The left side of a freezer cabinet carries up to 620 N from the parts above and lets a condensing unit breathe. Datum: x from the centreline, y back from the front, z from the floor; the outer face is at x -395. It stands on a deck at z 103, with M6 screws at x -374, y 292, 595 and 695. Panels fix with ST4.2 tapping screws at x -374: the front one on plane y 270 at z 120, 328 and 536, the rear one on plane y 723.5 at z 130, 570 and 1010. The top follows an 8° rise from z 950 at the front, with two hood screws (4.2 mm) at x -374, 455 and 680 mm up the slope. A sheet apron is welded along the front edge through (y 0, z 950), (0, 762) and (270, 575). An air grille of 170 x 180 mm centres on y 385, z 215, with ST4.2 screws at ±76 and ±81. Build 400 a year.

Four neighbours screw on at right angles to this wall, so it needs flanges on four sides. I fold them from the same 1.52 mm DC01 sheet: bottom, rear, sloping top and the front below the apron. Each reaches 32 mm in from the outer face, which puts the screw line at 21 mm well onto flat metal. They stop 8 mm short of each corner so that neighbouring bends do not collide. The flanges also stiffen the large flat web.

The edges that meet the apron stay plain for welding.

The tapping screws get 3.2 mm pilot holes, the M6 screws 7 mm, and the hood screws pass through 6 mm.

Behind the grille I cut a 138 x 148 mm opening. Seven groups of eight slots, 75 x 5 mm, add about 20,700 mm² of vent area, and a finger does not pass a 5 mm slot. All of this is laser work, so the pattern costs no tooling.

The part in CadQuery (millimetres):

```python
"""Left wall."""

from math import cos, radians, tan
import cadquery as cq

SKIN = 1.52
HEAVY = 3.04
PILOT = 3.2
BREAK = 0.25  # on the cut edges of the cabinet's panels
WIDTH = 790
DEPTH = 725
HALF, REAR = WIDTH / 2, DEPTH - SKIN
INNER = HALF - SKIN
CASTOR_Z = 100
PLINTH_Z = CASTOR_Z + HEAVY
KNEE_Y, KNEE_Z, APRON_Z = 270, 575, 762
SEAM_Z, SEAM_SLOPE, FLANGE = 950, 8, 32
SCREW_X = 374
FRONT_SCREWS = [(SCREW_X, z) for z in (120, 328, 536)]
REAR_SCREWS = [(SCREW_X, z) for z in (130, 570, 1010)]
WALL_SCREWS = [(SCREW_X, y) for y in (595, 695, 292)]
VENTS = [(340, 362), (440, 362), (545, 362), (525, 262), (640, 262), (525, 167), (640, 167)]
GRILLE, GRILLE_SIZE = (385, 215), (170, 180)
GRILLE_SCREWS = [(GRILLE[0] + a * 76, GRILLE[1] + b * 81) for a in (-1, 1) for b in (-1, 1)]
HOOD_SCREWS = [(SCREW_X, y) for y in (455, 680)]


def seam(y):
    return SEAM_Z + y * tan(radians(SEAM_SLOPE))


def holes(plane, d, depth, points):
    return plane.pushPoints(points).circle(d / 2).extrude(depth)


def deburred(part, t, size):
    """Sheet with its cut edges broken on both sides; round holes are left."""
    across = lambda edge: abs(edge.Length() - t) < 1e-4
    cut_faces = part.faces().filter(lambda face: any(across(edge) for edge in face.Edges()))
    return cut_faces.edges().filter(lambda edge: not across(edge)).chamfer(size)


def make_wall():
    """What the two side walls share: four flanges and the vents."""
    bend = 2 * SKIN
    drop = bend / cos(radians(SEAM_SLOPE))
    slots = [(y + 10 * (i - 3.5), z) for y, z in VENTS for i in range(8)]
    grille = (
        cq.Workplane("YZ", origin=(INNER, *GRILLE))
        .rect(GRILLE_SIZE[0] - 32, GRILLE_SIZE[1] - 32)
        .extrude(SKIN)
        .edges("|X")
        .fillet(5)
    )
    web = (
        cq.Workplane("YZ", origin=(INNER, 0, 0))
        .polyline([
            (KNEE_Y + bend, PLINTH_Z + bend),
            (REAR - bend, PLINTH_Z + bend),
            (REAR - bend, seam(REAR - bend) - drop),
            (0, SEAM_Z - drop),
            (0, APRON_Z),
            (KNEE_Y, KNEE_Z),
            (KNEE_Y + bend, KNEE_Z),
        ])
        .close()
        .extrude(SKIN)
        .pushPoints(slots)
        .slot2D(75, 5, 90)
        .cutThruAll()
        .cut(grille)
    )
    wall = deburred(web, SKIN, BREAK)

    for a, b in (
        ((KNEE_Y, PLINTH_Z), (REAR, PLINTH_Z)),
        ((REAR, PLINTH_Z), (REAR, seam(REAR))),
        ((REAR, seam(REAR)), (0, SEAM_Z)),
        ((KNEE_Y, KNEE_Z), (KNEE_Y, PLINTH_Z)),
    ):
        edge = cq.Vector(0, *b) - cq.Vector(0, *a)
        flange = (
            cq.Workplane(cq.Plane((HALF, *a), cq.Vector(1, 0, 0).cross(edge), edge))
            .workplane(offset=8)
            .moveTo(bend + 1, 0)
            .lineTo(bend, 0)
            .tangentArcPoint((0, -bend), relative=False)
            .lineTo(0, -FLANGE)
            .lineTo(SKIN, -FLANGE)
            .lineTo(SKIN, -bend)
            .tangentArcPoint((bend, -SKIN), relative=False)
            .lineTo(bend + 1, -SKIN)
            .close()
            .extrude(edge.Length - 16)
        )
        wall = wall.union(deburred(flange, SKIN, BREAK))

    hood = cq.Workplane("XY").transformed(rotate=(SEAM_SLOPE, 0, 0), offset=(0, 0, SEAM_Z))
    return (
        wall
        .cut(holes(cq.Workplane("YZ", origin=(HALF, 0, 0)), PILOT, -SKIN, GRILLE_SCREWS))
        .cut(holes(cq.Workplane("XZ", origin=(0, KNEE_Y, 0)), PILOT, -SKIN, FRONT_SCREWS))
        .cut(holes(cq.Workplane("XZ", origin=(0, REAR, 0)), PILOT, SKIN, REAR_SCREWS))
        .cut(holes(cq.Workplane("XY", origin=(0, 0, PLINTH_Z)), 7, SKIN, WALL_SCREWS))
        .cut(holes(hood, 6, -SKIN, HOOD_SCREWS))
    )


result = make_wall().mirror("YZ")
```
